An actuator in the robot's forearm rocks the wrist through a crank and a straight rod. You design the crank; there is one in each arm, so 80 a year.

Distances count outward from the actuator's output face. That face is 26 mm across, with a 7 mm pilot bore 3 mm deep and four M3 threads on an 18 mm circle. The rod is a bar 9 mm wide that runs between 3.6 and 6.6 mm. Its eye turns on a hardened sleeve, 6 mm inside, 8 mm outside and 3.2 mm long, held by an M4 screw. The wrist's lever is 13 mm, and the crank must match it. From 9 to 13 mm a side plate offers a 6 mm PTFE-lined steel bush on the actuator's axis, to take the rod's pull.

Peak torque is 11 N m, and the crank swings 45 degrees each way.

At 45 degrees the 13 mm lever works like 9.2, so 11 N m pulls the rod with 1,200 N. I mill the crank in one piece from 7075, with its spigot and journal standing on a 3.5 mm web.

The web stops 0.1 short of the rod, so the four M3 heads are countersunk into it. A 6.96 pilot, 1.5 long, centres it in the actuator. The spigot is 5.98 thick and 3 long, a little shorter than the sleeve, so the M4 screw clamps the sleeve. At its root the pull gives about 115 N/mm².

The journal, 5.96, runs in the side plate close beside the rod and spares the actuator's bearing. Up to the plate it is thickened to 8. It cannot be much thicker, as the rod's edge passes 4.7 from the axis at full swing. Journal, spigot and outline are cut in one setting, then the back with its pilot. Bare 7075 would wear in the lined bush, so the journal is cut to 5.935 and hard-anodised 0.025 thick. Half of that layer grows outward on each side, which brings it to 5.96; the rest of the crank is masked.

The part in build123d (millimetres):

```python
"""Wrist crank. Its journal runs in the side plate, close beside the rod, to take the rod's pull"""

import math
from build123d import *

PILOT = 1.5
PLATE_X = (23, 27)
CRANK_R = 13
WRIST_DRIVE_L = 37
WRIST_OUT_PCD = 18
WRIST_PILOT = 7
A6_FACE = WRIST_DRIVE_L - PLATE_X[0]
GIMBAL_HALF = 17.5
ROD_T = 3
ROD_PIN = 6
JOURNAL_D, BUSH_D, RUNNING_PLAY = 6, 8, 0.04
METRIC = {2: (0.4, 2.4, 3.8, 1.5), 3: (0.5, 3.4, 5.5, 2.5), 4: (0.7, 4.5, 7, 3), 5: (0.8, 5.5, 8.5, 4), 6: (1, 6.6, 10, 5), 8: (1.25, 9, 13, 6), 10: (1.5, 11, 16, 8)}
CLEAR = {size: row[1] for size, row in METRIC.items()}
CUT = Mode.SUBTRACT
X, Y, Z = Vector(1, 0, 0), Vector(0, 1, 0), Vector(0, 0, 1)
CENTRE = [(0, 0)]


def across(axis, level):
    return {"X": Plane.YZ.offset(level), "Y": Plane.XZ.offset(-level), "Z": Plane.XY.offset(level)}[axis]


def along(axis):
    return {"X": X, "Y": Y, "Z": Z}[axis]


def polar(radius, angle, centre=(0, 0)):
    return centre[0] + radius * math.cos(math.radians(angle)), centre[1] + radius * math.sin(math.radians(angle))


def bolt_circle(pcd, count, start=0, centre=(0, 0)):
    return [polar(pcd / 2, start + 360 * i / count, centre) for i in range(count)]


def hull(*circles):
    """The taut outline round circles (u, v, radius), taken anticlockwise."""
    normals = [math.degrees(math.atan2(b[1] - a[1], b[0] - a[0]) - math.acos((a[2] - b[2]) / math.dist(a[:2], b[:2]))) for a, b in zip(circles, circles[1:] + circles[:1])]
    with BuildSketch() as sketch:
        with BuildLine():
            for i, (a, b) in enumerate(zip(circles, circles[1:] + circles[:1])):
                if a[2]:
                    CenterArc(a[:2], a[2], normals[i - 1], (normals[i] - normals[i - 1]) % 360)
                Line(polar(a[2], normals[i], a), polar(b[2], normals[i], b))
        make_face()
    return sketch.sketch


def prism(axis, sketch, start, end, mode=Mode.ADD, on=Location()):
    extrude(on * (across(axis, start) * sketch), abs(end - start), dir=(Rot(*on.orientation) * Pos(along(axis) * math.copysign(1, end - start))).position, mode=mode)


def drum(axis, diameter, start, end, at=CENTRE, mode=Mode.ADD, on=Location()):
    with BuildSketch() as sketch:
        with Locations(*at):
            Circle(diameter / 2)
    prism(axis, sketch.sketch, start, end, mode, on)


def bore(axis, diameter, start, end, at=CENTRE, on=Location()):
    drum(axis, diameter, start, end, at, CUT, on)


def turned(*points, mode=Mode.ADD, on=Location()):
    """Revolves a section of (diameter, z) about Z; a third number chamfers that corner."""
    with BuildSketch(Plane.XZ) as sketch:
        Polygon(*[(p[0] / 2, p[1]) for p in points], align=None)
        for diameter, z, size in (p for p in points if len(p) == 3):
            chamfer(sketch.vertices().sort_by_distance((diameter / 2, z, 0))[0], size)
    revolve(on * sketch.sketch, Axis.Z.located(on), mode=mode)


def seats(axis, level, sense, at):
    """Planes on a face, each looking out of it."""
    return [Plane(across(axis, level).from_local_coords(p), z_dir=along(axis) * sense) for p in at]


def countersink(size, depth, planes):
    """Holes for ISO 10642 screws."""
    head = 2.24 * size
    for plane in planes:
        turned((0, 0), (0, -depth), (CLEAR[size], -depth), (CLEAR[size], (CLEAR[size] - head) / 2), (head, 0), mode=CUT, on=plane.location)


def rod_pin(axis, face, sense):
    """A spigot for the hardened sleeve on which the rod's bush runs"""
    end = face + sense * ROD_T
    drum(axis, ROD_PIN - 0.02, face, end, [(CRANK_R, 0)])
    bore(axis, 4, end, end - sense * 8.5, [(CRANK_R, 0)])


thickness = GIMBAL_HALF - A6_FACE
with BuildPart() as part:
    prism("Z", hull((0, 0, 13.5), (CRANK_R, 0, 5.5)), 0, thickness)
    rod_pin("Z", thickness, 1)
    drum("Z", BUSH_D, thickness, PLATE_X[0] - A6_FACE - 0.3)
    drum("Z", JOURNAL_D - RUNNING_PLAY, thickness, PLATE_X[1] - A6_FACE)  # finished size: cut to 5.935, then hard-anodised 0.025 thick
    drum("Z", WRIST_PILOT - RUNNING_PLAY, 0, -PILOT)
    countersink(3, thickness, seats("Z", thickness, 1, bolt_circle(WRIST_OUT_PCD, 4, 45)))

result = part.part
```
